- The face to which users bolt grippers on a 20 kg robot arm.
- Tool side: ISO 9409-1-50-4-M6, with a 63 mm outer pilot, 31.5 H7 inner pilot, four M6 threads on a 50 circle and a 6 H7 pin hole on the same circle.
- Robot side: the reducer's output, 62 mm across, 14 mm behind the tool face. It stands 5 mm out of its housing. It has eight M4 threads on a 46 circle, evenly spaced, and a slot for a 4 mm pin on that circle, midway between two threads.
- Zero mark: a gauge key 5 mm wide sets the joint's zero. It drops into a slot in the wrist and one in the flange's rim, 15° counter-clockwise from the 6 H7 pin hole as one looks at the tool face.
- Load: 20 kg with its centre 100 mm ahead of the tool face, and 56 N m of twist at peak.
- Nothing may stand proud of the tool face.
- Tools are changed often, in dry, dusty air.
- 1,000 a year.

Every tool change wears the four M6 threads, so I choose C45 steel, blackened, and run the threads through the full 14 mm. They open onto the reducer's output, and a screw that reaches it feels tight while the gripper is still loose. The manual must therefore limit tool screws to 13 mm into the flange. The piece is round, so it is turned and then drilled.

A lip 3 mm deep with a 62 mm bore centres it on the reducer's output, and ends 2 mm short of the housing. A slot 5 mm wide is milled across the lip for the gauge key. On the tool side, the 63 pilot stands 7 mm high and the 31.5 recess is 6 mm deep, which leaves a web of 8 mm.

Two hole circles, 46 and 50, almost coincide. I turn the M4 screws by 22.5° against the tool's holes, and 2.6 mm of steel is left between them. Their heads lie in counterbores 5 mm deep, 1 mm below the face.

The twist is 56 / 0.023 = 2.4 kN on the screw circle, or 300 N for each screw. Friction between the clamped faces carries that, so the pin only sets the angle.

CAD program (FreeCAD, mm):

```python
"""Tool flange. The reducer's output face lies at z = 0, and the tool face at z = 14."""

import FreeCAD as App
import Part
from FreeCAD import Vector
import math

WRIST_LENGTH = 150
REAM_STOCK = 0.25
CLEARANCE = {3: 3.4, 4: 4.5, 5: 5.5, 6: 6.6, 8: 9, 10: 11, 12: 13.5}
DOWEL_LENGTH = {4: 12, 6: 16, 8: 20}  # ISO 8734 m6, by diameter: half is pressed in, half lies in a slot of the next piece
DOWEL_UNDER = 0.01
WRIST_MARK = 5

J6_UNIT = dict(output=62, out_pcd=46, out_screws=8, out_screw=4)  # size 20
J6_FACE = 136


def polar(radius, angle):
    return radius * math.cos(math.radians(angle)), radius * math.sin(math.radians(angle))


def ring(pcd, count, start=0.0):
    return [polar(pcd / 2, start + 360 * k / count) for k in range(count)]


def output_ring(unit):
    count = unit["out_screws"]
    return ring(unit["out_pcd"], count, 180 / count)


def output_dowel(unit):
    return -unit["out_pcd"] / 2, 0


TOOL_THICK = WRIST_LENGTH - J6_FACE  # ISO 9409-1-50-4-M6: pilots 63 h8 and 31.5 H7, pin hole 6 H7
TOOL_FLANGE = [(J6_UNIT["output"] / 2, -3, 0.5), (34, -3, 0.5), (34, TOOL_THICK - 7, 0.5), (31.5, TOOL_THICK - 7), (31.5, TOOL_THICK, 0.5), (15.75, TOOL_THICK, 0.5),
               (15.75, TOOL_THICK - 6), (0, TOOL_THICK - 6), (0, 0), (J6_UNIT["output"] / 2, 0)]
J6_MARK_ANGLE = -75


def broken(profile):
    """A turned profile with its chamfers drawn out."""
    points = []
    for k, (r, z, *edge) in enumerate(profile):
        for other in (profile[k - 1], profile[(k + 1) % len(profile)]) if edge else ():
            step = edge[0] / math.hypot(other[0] - r, other[1] - z)
            points.append((r + (other[0] - r) * step, z + (other[1] - z) * step))
        points += [] if edge else [(r, z)]
    return points


def revolved(points):
    """A round solid about the z axis, from corners (radius, height)."""
    corners = [Vector(r, 0, z) for r, z in points]
    face = Part.Face(Part.makePolygon(corners + corners[:1]))
    return face.revolve(Vector(0, 0, 0), Vector(0, 0, 1), 360)


def drilled(points, d, bottom, top):
    """Round holes from bottom to top."""
    return [Part.makeCylinder(d / 2, top - bottom, Vector(x, y, bottom)) for x, y in points]


piece = revolved(broken(TOOL_FLANGE))

# tool face
cuts = drilled(output_ring(J6_UNIT), CLEARANCE[J6_UNIT["out_screw"]], -1, TOOL_THICK)  # output screws
cuts += drilled(output_ring(J6_UNIT), 8, TOOL_THICK - 5, TOOL_THICK)
cuts += drilled(ring(50, 4, 45), 6, -2, TOOL_THICK)  # tool screws
cuts += drilled([(0, -25)], 6, -1, TOOL_THICK)  # pin hole
piece = piece.cut(cuts)

# back
core, r = (4 - REAM_STOCK) / 2, (4 - DOWEL_UNDER) / 2
reamed, depth = DOWEL_LENGTH[4] / 2 + 1, DOWEL_LENGTH[4] / 2 + 3
dowel_hole = revolved([(0, 0), (r, 0), (r, reamed), (core, reamed), (core, depth),
                       (0, depth + core * math.tan(math.radians(20)))])
dowel_hole.translate(Vector(*output_dowel(J6_UNIT), 0))

start, end = J6_UNIT["output"] / 2 - 4, 36
zero_mark = Part.makeBox(end - start, WRIST_MARK, 3.5, Vector(start, -WRIST_MARK / 2, -4))
zero_mark.rotate(Vector(0, 0, 0), Vector(0, 0, 1), J6_MARK_ANGLE)

result = piece.cut([dowel_hole, zero_mark])
Part.show(result)
```
